A flat lead leaves our servo through its end wall, and something soft has to close the gap and take the tugs and bends. Measure outward from the wall's outer face.

The lead is a ribbon of three round cores, 1.3 mm each, side by side. The wall is 1.2 thick. Its opening, 5.7 wide and 2.3 high, is split between two case parts that close onto the grommet from above and below. The lead is threaded through before the case is closed. Keep everything outside the wall within 2 mm above and below the opening's centre, because the servo is tilted into a mounting window past this point.

It sees outdoor dust and repeated bending, but no standing water. 500,000 a year, one per servo.

It has to squeeze, seal and bend, so it is moulded in TPE, which runs on ordinary injection machines without curing.

The neck is 5.7 by 2.7 in an opening 2.3 high. Closing the case therefore presses it by 0.4, enough to take up the slot's slack and grip the ribbon. A 7.4 by 3.4 flange, 1 thick, on each side of the wall keeps it from being pulled out or pushed in. The neck is 1.25 long, so the flanges slip over the 1.2 wall.

Outside, a nose 4.5 long tapers from 6.8 by 3 to 5.5 by 2.6, so the ribbon bends gradually and not at the wall's edge. The tallest part is the flange, 1.7 from the centre.

The slot follows the ribbon's flat shape. It is tightest at the nose, 3.9 by 1.3, and widens inward by 0.5 degrees so that the core can be drawn.

CAD program (build123d, mm):

```python
"""Grommet. Along X from the case's outer face; the ribbon's width lies along Y."""

from build123d import *

DRAFT = 0.5
COVER_WALL = 1.2
END_PLAY = 0.05
CORE_D = 1.3
GROMMET_NECK, GROMMET_FLANGE, FLANGE_THICK = (5.7, 2.7), (7.4, 3.4), 1
NOSE_ROOT, NOSE_TIP, NOSE_LONG, GROMMET_CORNER = (6.8, 3), (5.5, 2.6), 4.5, 0.4
NECK_THROUGH = COVER_WALL + END_PLAY  # the grommet's neck spans the end wall


def grommet_slot():
    """The ribbon's way through the grommet, tightest at the nose."""
    with BuildPart() as slot:
        with BuildSketch(Plane.YZ.offset(FLANGE_THICK + NOSE_LONG)) as mouth:
            SlotCenterToCenter(2 * CORE_D, CORE_D)
        extrude(-mouth.sketch.face(), NOSE_LONG + 2 * FLANGE_THICK + NECK_THROUGH, taper=-DRAFT)
    return slot.part


inner_end, tip = -NECK_THROUGH - FLANGE_THICK, FLANGE_THICK + NOSE_LONG
with BuildPart() as grommet:
    with BuildSketch(Plane.YZ):
        Rectangle(*GROMMET_NECK)
    extrude(amount=-NECK_THROUGH)
    with BuildSketch(Plane.YZ, Plane.YZ.offset(inner_end)):
        RectangleRounded(*GROMMET_FLANGE, GROMMET_CORNER)
    extrude(amount=FLANGE_THICK)
    for x, section in ((FLANGE_THICK, NOSE_ROOT), (tip, NOSE_TIP)):
        with BuildSketch(Plane.YZ.offset(x)):
            RectangleRounded(*section, GROMMET_CORNER)
    loft()
    add(grommet_slot(), mode=Mode.SUBTRACT)

result = grommet.part
```
